Indicator lamps inside an aircraft's motor pod must be readable from outside with the cover closed. The cover is 0.38 mm painted aluminium and has an opening 56 mm long and 40 mm high with 6 mm corners. Design the clear pane that seals it from within. From the opening's centre, the cover is flat for 47 mm upward and 37 mm downward before it curves, and the nearest cables run 12 mm behind it. Rain and the rotors' downwash beat on it and the sun shines on it, but it carries no other load. With 16 pods to an aircraft, 160 panes are needed a year.

Glued to the cover's inner face, the pane needs no frame and its border is hidden. Downwash pushes it away from the cover, so the glue alone must hold it. I give it a 10 mm lap all round for the glue, which makes it 76 x 60 mm. Half its height is 30 mm, so it stays on the flat part of the cover, where the curve begins 37 mm down.

Acrylic stays clear in sunlight and cuts cleanly with a laser, edges included, so the pane is finished in one step. It is 2 mm thick, much stiffer than the thin cover around it, and still leaves 10 mm to the cables.

The corners are left square because they are hidden behind the cover. There are no holes, which would be places for acrylic to crack.

CAD program (FreeCAD, mm):

```python
"""Pod window."""

import FreeCAD as App
import Part
from FreeCAD import Vector

PANE_T = 2
HATCH_LAP = 10
POD_WINDOW = (56, 40)

width, height = (size + 2 * HATCH_LAP for size in POD_WINDOW)
thickness = PANE_T

result = Part.makeBox(width, height, thickness, Vector(-width / 2, -height / 2, 0))
Part.show(result)
```
